- Platform that shields a drone's flight controller from motor vibration.
- The controller is a box, 46 mm in x by 36 mm in y and 14 mm high, 30 g, held by adhesive tape on its underside.
- Datum: middle of the controller. The deck below has four 6 mm holes at (±18, ±24).
- A silicone damping ball stands in each. Its upper neck snaps into a 6 mm hole in 1.5 mm sheet, and its head, 9 mm across, then stands above the sheet.
- The balls hold the platform 10 mm over the deck.
- The platform must not flex under the controller's sensors.
- Indoor conditions under a canopy, up to 40 °C.
- 60 a year.

The damping balls settle the thickness: their necks fit 1.5 mm sheet. In 6061-T6 that is stiff for a 30 g box on a 36 x 48 mm spread of supports.

The four 6 mm holes sit beyond the controller's long sides. The heads' inner edges are at y = 19.5 and the box ends at 18, so 1.5 mm stays free and the box lies flat. An outline of 50 x 62 mm leaves 4 mm of metal outside every hole, enough to pull a damper's head through without bending the rim.

A 28 x 20 mm window in the middle leaves a band 8 to 9 mm wide for the tape. The plate is a flat laser cutting with 5 mm corners, tumbled so that no burr cuts the silicone, then anodised.

The part in CadQuery (millimetres):

```python
"""Controller plate."""

import cadquery as cq

SHEET = 1.5
WINDOW_CORNER = 5
DAMPER_NECK = 6
PILOT_PLATE = (50, 62)
PILOT_WINDOW = (28, 20)
PILOT_DAMPERS = [(x, y) for x in (-18, 18) for y in (-24, 24)]

plate = (
    cq.Workplane("XY")
    .rect(*PILOT_PLATE)
    .extrude(SHEET)
    .edges("|Z")
    .fillet(WINDOW_CORNER)
)
window = (
    cq.Workplane("XY")
    .rect(*PILOT_WINDOW)
    .extrude(SHEET)
    .edges("|Z")
    .fillet(WINDOW_CORNER)
)
dampers = (
    cq.Workplane("XY")
    .pushPoints(PILOT_DAMPERS)
    .circle(DAMPER_NECK / 2)
    .extrude(SHEET)
)

result = plate.cut(window).cut(dampers)
```
